This part holds a wheel gearmotor to a plastic frame inside a mower's tub. Once it is in place, no tool or nut can reach its inner side. Datum: the motor's axis; y toward the mower's rear, z up.

- Gearmotor: 36 mm across, 70 mm long, 0.4 kg; pilot 20 mm, 2 mm high; four M3 threads, 7 mm deep, on a 28 mm circle at 45 degrees.
- Frame: posts at (-13.6, 23) and (16.4, 23), through which M4 screws come from outside the tub. A 6.7 mm spigot at (16.4, -15.5).
- The driven axle is at (-31.9, 0) and ends 1 mm short of the posts' end faces.
- Tooth force 188 N at peak, torque 2 N m. The gears' distance must hold.
- Dry, some condensation.
- 6,000 a year, for the left and the right side.

Since no nut can be held behind it, the plate itself has to carry the threads. That points to steel: in 3 mm an M4 has four full turns, enough for the two screws that come from outside.

Galvanised sheet needs no coating afterwards. At 6,000 a year a die pays. It punches the pilot bore and the spigot's hole first, then the screw holes and the outline at one stroke. Every plate so has the same distance from the motor's bore to the spigot. The M4 screws have some play in their posts, so the gears' backlash is checked as they are tightened. The two M4 holes are tapped afterwards.

The pilot bore is 20.2 mm and centres the motor, which hangs on four M3 screws through 3.4 mm holes. The third fixing is only a 6.9 mm hole over the spigot. It locates the plate and needs no screw.

The outline follows these holes, about 43 x 51 mm with R6 corners. A flat plate has no hand, so the same one fits both sides.

The part in build123d (millimetres):

```python
"""Motor plate.

The origin is on the motor's axis: X runs toward the mower's rear, Y up, and Z along the axis.
AXLE_Y, GEARMOTOR_Y and FRAME_POSTS are measured from the middle of the mower, at the axles' height.
"""

import math
from build123d import *

WHEELBASE = 157.5
AXLE_Y = WHEELBASE / 2
FRAME_POSTS = [(97, 23), (127, 23), (127, -15.5)]
SPIGOT_D = 6.7
MODULE = 1.25
PINION_TEETH = 17
GEAR_TEETH = 34
GEARMOTOR_Y = AXLE_Y + MODULE * (PINION_TEETH + GEAR_TEETH) / 2
GEARMOTOR_PILOT = 20
GEARMOTOR_PCD = 28
PLATE_THICK = 3


def polar(radius, degrees):
    return radius * math.cos(math.radians(degrees)), radius * math.sin(math.radians(degrees))


GEARMOTOR_SCREWS = [polar(GEARMOTOR_PCD / 2, a) for a in range(45, 360, 90)]
PLATE_POSTS = [(y - GEARMOTOR_Y, z) for y, z in FRAME_POSTS]


def motor_plate_face(tapped=4.0):
    """The holes of the plate screws are punched smaller, and then tapped M4."""
    posts = PLATE_POSTS
    with BuildSketch(mode=Mode.PRIVATE) as face:
        Polygon((-19, -20), (posts[2][0] + 6.5, posts[2][1] - 6.5), (posts[1][0] + 6.5, posts[0][1] + 6.5), (posts[0][0] - 6.5, posts[0][1] + 6.5), align=None)
        fillet(face.vertices(), 6)
        Circle(GEARMOTOR_PILOT / 2 + 0.1, mode=Mode.SUBTRACT)
        with Locations(*GEARMOTOR_SCREWS):
            Circle(1.7, mode=Mode.SUBTRACT)
        with Locations(*posts[:2]):
            Circle(tapped / 2, mode=Mode.SUBTRACT)
        with Locations(posts[2]):
            Circle(SPIGOT_D / 2 + 0.1, mode=Mode.SUBTRACT)
    return face.sketch.face()


with BuildPart() as sheet:
    extrude(motor_plate_face(), PLATE_THICK, dir=(0, 0, 1))

result = sheet.part
```
